Stiffener for a welded lifting carriage, two per machine, 120 a year.

The carriage is an upright plate, 100 mm wide and 12 mm thick, recessed to 10 mm behind its bearing blocks. A horizontal boom tube of 88.9 mm is welded to its front. Heights count from the tube's axis.
- The plate goes on up to 165 mm. The upper bearing block is bolted behind it, centred at 87 mm.
- With the boom loaded, that block pulls the plate backward with 5 kN. The stiffeners must keep the plate from bending over the tube.
- The block's M10 screws sit 41 mm either side of the middle, at 56 and 118 mm, with 16 mm heads that need a key.
- All is coated after welding.

The pull acts 43 mm above the tube's top: 5,000 N × 43 mm = 215 N m. The recessed plate alone, 100 x 10 mm, would see 129 MPa. Two upright ribs, 6 mm thick and 60 mm deep at the foot, have 7,200 mm³ between them and bring that to 30 MPa. S235 is plenty, and each is one laser-cut piece.

The rib is 117 mm tall, so it passes the upper screws. Above the foot its front edge slopes back to 15 mm at the top, because the bending moment fades there.

The foot is cut straight, for a pair set 14 to 20 mm from the middle. Its inner edge then rests on the round tube and its outer edge stands 2.5 mm off, an open seam for the weld. The screw heads keep 13 mm of room.

CAD program (build123d, mm):

```python
"""Rib, lying flat. X runs forward from the plate, Y up from the foot, which is 42.2 above the tube's axis.
BOOM_Z (the tube's axis), RIB_Z (the foot), RIB_KNEE and RIB_TOP count from the machine's floor."""

from math import sqrt
from build123d import *

BOOM_Z = 562
BOOM_D = 88.9
STRUT_H = 60
STRUT_W = 40
RIB_T, RIB_TOP, RIB_NOSE, RIB_KNEE = 6, 721, 15, 620
RIB_Z = BOOM_Z + sqrt((BOOM_D / 2) ** 2 - (STRUT_W / 2 - RIB_T) ** 2)


def outline(*points):
    """A polygon as a face; a third number rounds that corner."""
    flat = [p[:2] for p in points]
    clockwise = sum((b[0] - a[0]) * (b[1] + a[1]) for a, b in zip(flat, flat[1:] + flat[:1])) > 0
    face = Face(Wire.make_polygon(flat[::-1] if clockwise else flat))
    for x, y, r in (p for p in points if len(p) == 3):
        face = face.fillet_2d(r, [face.vertices().sort_by_distance((x, y, 0))[0]])
    return face


def rib_blank():
    return outline((0, 0), (STRUT_H, 0), (STRUT_H, RIB_KNEE - RIB_Z), (RIB_NOSE, RIB_TOP - RIB_Z), (0, RIB_TOP - RIB_Z))


with BuildPart() as p:
    extrude(rib_blank(), RIB_T)

result = p.part
```
